- Ties the two legs of an A-shaped post on a trailer dolly and anchors a brace from the handle.
- Datum: the bar's own centre.
- Legs: strip 48 mm wide and 6 mm thick. Their inner faces are 142 mm apart at the bar's mid-height and slope 53.6° from the level, widening downward. Each has a flat land 20 mm long for the weld.
- Brace: a 30 mm wide flat tab lies against the underside, held by one M12 bolt in the middle.
- The brace pulls with 3.9 kN, fore and aft, 4° below the bar's plane. No set at 1.5 times that.
- Above the bar, 43 mm is free for putting in the M12 bolt.
- Used in the open; 30,000 needed a year.

The pull lies almost in the bar's own plane, so a flat bar laid with its width fore and aft suits it. I use 35 × 6 mm S355. The legs are thin strip and twist too easily to hold the welded ends against bending in the bar's plane, so I count the ends as hinged there: 3.9 kN × 142 / 4 = 138 N m, or 120 MPa across the 13.5 mm hole. The 4° downward part adds about 37 MPa. Together that is some 157 MPa, 236 at proof load. S235, with 235 MPa, would have nothing in hand against a set; S355, with 355 MPa, has a third in hand at the same size.

The tab also pulls 6 mm below the bar's mid-plane and so twists it, by about 12 N m toward each leg. That is 31 MPa of shear, greatest in the middle of the wide faces, away from the edges where the bending peaks.

The 35 mm width leaves 6.5 mm of leg on each side for the weld bead.

The bar is sawn with both ends mitred to the legs' slope, 146.4 mm long below and 137.5 mm above, so each end face lies flat on its land. One drilled hole clears the M12 bolt.

The model, in FreeCAD:

```python
"""Crossbar, sawn from S355 flat bar."""

import math
import FreeCAD as App
import Part
from FreeCAD import Vector

HOLE = {8: 9, 10: 11, 12: 13.5, 18: 20}  # clearance holes by thread (ISO 273)
POST_T = 6
POST_H = 188
POST_TOP = 58
POST_SPAN = 300
POST_KNEE = 24
CROSSBAR_W, CROSSBAR_T, CROSSBAR_H = 35, 6, 124
LEG_SLOPE = math.atan2(POST_H - POST_KNEE, (POST_SPAN - POST_TOP) / 2)
LAND_AT = (POST_H - CROSSBAR_H + CROSSBAR_T / 2 - POST_T * math.cos(LEG_SLOPE)) / math.sin(LEG_SLOPE)  # down the leg
CROSSBAR_L = POST_TOP + 2 * (LAND_AT * math.cos(LEG_SLOPE) - POST_T * math.sin(LEG_SLOPE))  # at half its thickness

bottom = CROSSBAR_L + CROSSBAR_T / math.tan(LEG_SLOPE)
top = CROSSBAR_L - CROSSBAR_T / math.tan(LEG_SLOPE)

profile = Part.makePolygon([
    Vector(-CROSSBAR_W / 2, -bottom / 2, -CROSSBAR_T / 2),
    Vector(-CROSSBAR_W / 2, bottom / 2, -CROSSBAR_T / 2),
    Vector(-CROSSBAR_W / 2, top / 2, CROSSBAR_T / 2),
    Vector(-CROSSBAR_W / 2, -top / 2, CROSSBAR_T / 2),
    Vector(-CROSSBAR_W / 2, -bottom / 2, -CROSSBAR_T / 2),
])
bar = Part.Face(profile).extrude(Vector(CROSSBAR_W, 0, 0))
hole = Part.makeCylinder(HOLE[12] / 2, 2 * CROSSBAR_T, Vector(0, 0, -CROSSBAR_T))
crossbar = bar.cut(hole)

result = crossbar
Part.show(result)
```
